- One of a pair that run lengthwise under a driverless carrier's load deck and pass its load to the frame. The deck's front overhangs a scanner bay, where no post can stand.
- Datum: vehicle's middle, deck underside; x rearward.
- Above: a 6 mm steel deck rim, 800 mm long overall with a 702 mm window, and a loose lid that fills the window at the same level.
- Below: two posts with flat tops at z −20, 40 mm wide, with M6 threads at x −173, −127, 277 and 323. The scanner bay's roof lies at z −22.
- The deck comes off for repairs. Its M6 cap screws, with 12 mm washers, are reached from above with the lid off.
- Load on the pair: 200 kg near the middle, or 130 kg at x −350 while a box is set down. Slings round both beams lift the 120 kg vehicle.
- 400 a year.

The posts and the deck leave exactly 20 mm of height, and the front end has to stand out as a cantilever. A stock 40 × 20 × 2 mm tube in S235, laid flat, fills that height and needs only sawing and drilling.

The hard case is 130 kg on the front end. Each beam takes 638 N at 177 mm from the first screw, or 113 Nm. The section there, less its holes, has about 950 mm³, so the stress is 119 MPa against a yield of 235.

At 780 mm long the beam laps 39 mm under the rim at each end, where it is welded.

At each screw a 14 mm hole in the upper wall lets the head, washer and key down inside the tube, so the screw clamps only the lower wall and can't crush the section. The lower holes are 8 mm, which gives an M6 screw 1 mm of play each way for welding errors.

CAD program (CadQuery, mm):

```python
"""Deck beam. Overhangs the scanner bay; the wide holes let the post screws in. z = 0 is the tube's mid-height, 10 below the deck's underside."""

import cadquery as cq

SETTING_HOLE = 8
TUBE_WALL = 2
TUBE_CORNER = 3
CASTOR_X = 300
POST_X = (-150, CASTOR_X)
BEAM, BEAM_LENGTH, KEY_HOLE = (40, 20), 780, 14
CAP_PITCH = 46


def grid(pitch_x, pitch_y, x=0, y=0):
    """The corners of a rectangle about (x, y), or the ends of a line if one pitch is 0."""
    return [(x + dx, y + dy) for dx in sorted({-pitch_x / 2, pitch_x / 2}) for dy in sorted({-pitch_y / 2, pitch_y / 2})]


def tube(width, height, length):
    outside = cq.Workplane("XY").box(length, width, height).edges("|X").fillet(TUBE_CORNER)
    inside = (
        cq.Workplane("XY")
        .box(length, width - 2 * TUBE_WALL, height - 2 * TUBE_WALL)
        .edges("|X")
        .fillet(TUBE_CORNER - TUBE_WALL)
    )
    return outside.cut(inside)


screws = [p for x in POST_X for p in grid(CAP_PITCH, 0, x)]
setting_holes = cq.Workplane("XY").pushPoints(screws).circle(SETTING_HOLE / 2).extrude(BEAM[1], both=True)
key_holes = cq.Workplane("XY").pushPoints(screws).circle(KEY_HOLE / 2).extrude(BEAM[1])

result = tube(*BEAM, BEAM_LENGTH).cut(setting_holes).cut(key_holes)
```
